Fingers turn a table clamp's screw by a sliding cross bar, which is what we need here. The screw's head is 12.5 mm across, with a 5.2 mm hole straight through it, square to the axis. The clamp needs 2.4 N m, and people will push on one end with the bar slid right across. It must slide freely and never fall out, yet it has to be fitted through that same hole on the bench. A crank passes nearby, so no part of the bar may reach more than 68 mm from the screw's axis, wherever it slides. Damp storage; 20,000 a year.

The hole sets the shank at 5 mm, and the 68 mm limit sets the length. At 77 mm the bar reaches at most about 65.5 mm from the axis when slid right out.

It is C10C wire, nickel plated. One end is cold headed to a rounded knob 7.5 mm across. The plain end goes through the hole and is then pinched to 6.6 x 3.2 mm. Both ends are now wider than 5.2 mm, so the bar is captive without a thread or a separate knob.

The worst bending is the full 2.4 N m at the screw's head, with all the force on one end. A 5 mm round has a modulus of 12.3 mm3, which gives 195 MPa. With a finger on each end it is about half that.

The part in FreeCAD (millimetres):

```python
"""T-bar."""

import FreeCAD as App
import Part
from FreeCAD import Vector

BAR_D, BAR_L, BAR_HEAD_D, BAR_HEAD_L, BAR_FLAT_L, BAR_FLAT_W, BAR_FLAT_T = 5, 77, 7.5, 5.5, 7, 6.6, 3.2
BAR_HEAD = [(BAR_D / 2, BAR_L - BAR_HEAD_L), (BAR_HEAD_D / 2, BAR_L - BAR_HEAD_L / 2), (BAR_D / 2 - 1, BAR_L)]


def bulged(foot, belly, top):
    """A head about Z, whose flank is an arc through three points (r, z)."""
    a, b, c = [Vector(r, 0, z) for r, z in (foot, belly, top)]
    low, high = Vector(0, 0, foot[1]), Vector(0, 0, top[1])
    outline = Part.Wire([
        Part.makeLine(low, a),
        Part.Arc(a, b, c).toShape(),
        Part.makeLine(c, high),
        Part.makeLine(high, low),
    ])
    return Part.Face(outline).revolve(Vector(0, 0, 0), Vector(0, 0, 1), 360)


def slot(length, width):
    """A round-ended outline along X, centred on the origin."""
    x, r = (length - width) / 2, width / 2
    p1, p2, p3, p4 = Vector(-x, r, 0), Vector(x, r, 0), Vector(x, -r, 0), Vector(-x, -r, 0)
    return Part.Wire([
        Part.makeLine(p1, p2),
        Part.Arc(p2, Vector(x + r, 0, 0), p3).toShape(),
        Part.makeLine(p3, p4),
        Part.Arc(p4, Vector(-x - r, 0, 0), p1).toShape(),
    ])


shank = Part.makeCylinder(BAR_D / 2, BAR_L - BAR_HEAD_L - BAR_FLAT_L, Vector(0, 0, BAR_FLAT_L))

# pinched flat after fitting
outline = slot(BAR_FLAT_W, BAR_FLAT_T)
flat = Part.Face(outline).extrude(Vector(0, 0, BAR_FLAT_L - 1.5))
neck = Part.makeLoft(
    [
        outline.translated(Vector(0, 0, BAR_FLAT_L - 1.5)),
        Part.Wire([Part.makeCircle(BAR_D / 2, Vector(0, 0, BAR_FLAT_L))]),
    ],
    True,
)

bar = bulged(*BAR_HEAD).fuse(shank).fuse(flat).fuse(neck)
end_edges = [e for e in bar.Edges if all(abs(v.Z) < 1e-4 for v in e.Vertexes)]
bar = bar.makeFillet(1, end_edges)

result = bar
Part.show(result)
```
